- Encloses the encoder and wiring behind a small motor.
- Datum: the rear end of the motor tube; distances run backward.
- Motor tube: 40 mm outside. The cover should lap over it by about 3 mm and be centred by it.
- Inside it must clear two brush plugs that reach 18.25 mm radius between 0.5 and 5.7 mm, and a 35 mm circuit board at 28.7 to 30.3 mm.
- A lid closes the rear at 39.5 mm. It is 39.7 mm outside, and its centring lip, 36.3 mm across, reaches 2.5 mm forward.
- The lead, with a bush moulded on it, is connected before the cover goes on.
- A heat-shrink sleeve, 1.1 mm thick, later covers the outside; over it the unit must stay within 50 mm.
- About 100 °C, indoors. Annual need: 1,000.

The lead is connected first, so the cover can't have a closed end. I make it a plain sleeve, 42.5 mm long and open at both ends, which threads over the lead and its bush and slides up to the motor.

The mouth is 40.3 mm inside and laps 3 mm over the tube. Just behind the tube's end the bore steps down to about 37.3 mm, with 0.3 mm of axial play, so the lid can hold the cover in place without straining it. The plugs and the board both clear the narrower bore.

Because the mouth goes round the tube, the outside swells there to 42.8 mm and falls back to 40.4 mm within 10 mm. The main wall is 1.6 mm. The swelling is thicker, up to 2.7 mm, but any sink mark there lies under the sleeve.

All inside faces narrow towards the rear, so one core forms them in a straight pull. The mould parts at the crest of the swelling. Glass-filled PBT keeps its shape at 100 °C and under the hot sleeve.

CAD program (CadQuery, mm):

```python
"""Rear cover. Open at both ends, so that it passes over the lead when all is plugged in.

z = 0 is the cover's mouth, 3 mm ahead of the motor tube's rear end; z runs backward.
"""

import math
import cadquery as cq

LEAD_IN = 0.5  # lead-in of the large seats
TOOTH_EDGE = 0.2  # chamfer inside the mouth
ADAPTER_BAND = 5.5
MOTOR_D = 40
TUBE_L = 59
DRAFT = 0.6
COVER_X, COVER_L = -61.5, 45.5  # over the lid
COVER_WALL, COVER_CORNER, COVER_PLAY = 1.6, 3, 0.3
COVER_D = 40.4
COVER_BEAD_D, COVER_MOUTH_D = 42.8, 42  # the bead makes the bulge in the sleeve
COVER_BEAD_FROM, COVER_BEAD_TO, COVER_BEAD_END = 2, 6, 10
MOTOR_X = -ADAPTER_BAND
COVER_STEP = COVER_X - MOTOR_X + TUBE_L + COVER_PLAY  # its shoulder behind the motor tube
LID_Z = COVER_L - COVER_CORNER


def lean(length):
    return length * math.tan(math.radians(DRAFT))


def cover_radius(z):
    """Outside, behind the bead."""
    return COVER_D / 2 - lean(z - COVER_BEAD_END)


def cover_outline(end):
    """The cover's outside as (radius, z), from its mouth on."""
    return [(COVER_MOUTH_D / 2, 0), (COVER_BEAD_D / 2, COVER_BEAD_FROM), (COVER_BEAD_D / 2 - lean(COVER_BEAD_TO - COVER_BEAD_FROM), COVER_BEAD_TO),
            (COVER_D / 2, COVER_BEAD_END), (cover_radius(end), end)]


mouth, rear = (MOTOR_D + COVER_PLAY) / 2, cover_radius(LID_Z) - COVER_WALL
cover = (
    cq.Workplane("XZ")
    .polyline(cover_outline(LID_Z) + [(rear, LID_Z), (cover_radius(COVER_STEP) - COVER_WALL, COVER_STEP),
                                      (mouth - lean(COVER_STEP), COVER_STEP), (mouth, 0)])
    .close()
    .revolve(360, (0, 0, 0), (0, 1, 0))
)
# inner edge of the mouth, then of the shoulder
cover = cover.faces("<Z").edges(cq.selectors.RadiusNthSelector(0)).chamfer(TOOTH_EDGE)
cover = cover.faces("%PLANE").faces(">Z[-2]").edges(cq.selectors.RadiusNthSelector(0)).chamfer(LEAD_IN)

result = cover
```
